The power stage of a 3 kW induction heater delivers 16 A at 1 MHz through a brass post. This conductor takes the current from the post to the tops of two capacitors, which share it.

- Datum: midway between the capacitors, x to the right, y to the rear.
- Capacitors at x = -18 and 18 mm, y = 0: terminal faces of 12 mm with M4 threads.
- Post at x = -74, y = -36 mm: 8 mm across, M4 thread, its top level with the capacitors. It stands on another base, so its height may differ by 0.3 mm.
- The opposite conductor, at up to 210 V against this one, lies in the same plane. It is 16 mm wide, and its centreline runs from (-18, 42) to (-114, -36). Keep 6 mm of air.
- Inside a ventilated cabinet with some flux fumes.
- 200 a year.

One flat piece of copper links three terminals that lie in one plane. A 24 mm wide bar spans the two capacitors. From the left one a 16 mm wide tail runs straight to the post, 66.6 mm away, which is the shortest way and so adds the least inductance. At the post its edge stays 9 mm from the opposite conductor.

The tail also takes up the difference in height. With about 57 mm free between the terminals, 0.3 mm needs only about 12 x 120 000 x 4.7 x 0.3 / 57³ = 11 N, so the screws pull it flat without straining the capacitor. Thicker sheet would be stiffer and carry no more, because at 1 MHz the current uses only 0.066 mm under each face.

The outline and the three 4.5 mm holes are laser cut in 1.52 mm sheet. The strap is tumbled, then plated with 8 µm of silver, so that the bolted contacts do not oxidise.

The part in OpenSCAD (millimetres):

```openscad
// Front strap.

$fn = 96;

CLEAR = [[3, 3.4], [4, 4.5], [5, 5.5], [6, 6.6]];  // ISO 273 medium
T = 1.52;  // thickness of the copper sheet
COLD_AT = [-96, 114];
OUTPUT_POSTS = [[20, 77], [-20, 77]];
BANK_AT = [-2, 248];
BANK_ROWS = [-21, 21];
BANK_PITCH = 36;
STRAP_W = 24;
STRAP_TAIL_W = 16;
STRAP_ENDS = [for (i = [0, 1]) COLD_AT + OUTPUT_POSTS[i] - BANK_AT - [0, BANK_ROWS[i]]];
SIDES = [1, -1];
BLOCKING_CAPS = [for (s = SIDES) [s * BANK_PITCH / 2, 0]];
post = STRAP_ENDS[0];
eps = 0.01;

module slot(ends, width) {
    hull()
        for (p = ends)
            translate(p) circle(d = width);
}

module strap() {
    difference() {
        linear_extrude(T)
            union() {
                slot(BLOCKING_CAPS, STRAP_W);
                slot([BLOCKING_CAPS[1], post], STRAP_TAIL_W);
            }
        for (p = concat(BLOCKING_CAPS, [post]))
            translate([p[0], p[1], -eps])
                cylinder(d = lookup(4, CLEAR), h = T + 2 * eps);
    }
}

strap();
```
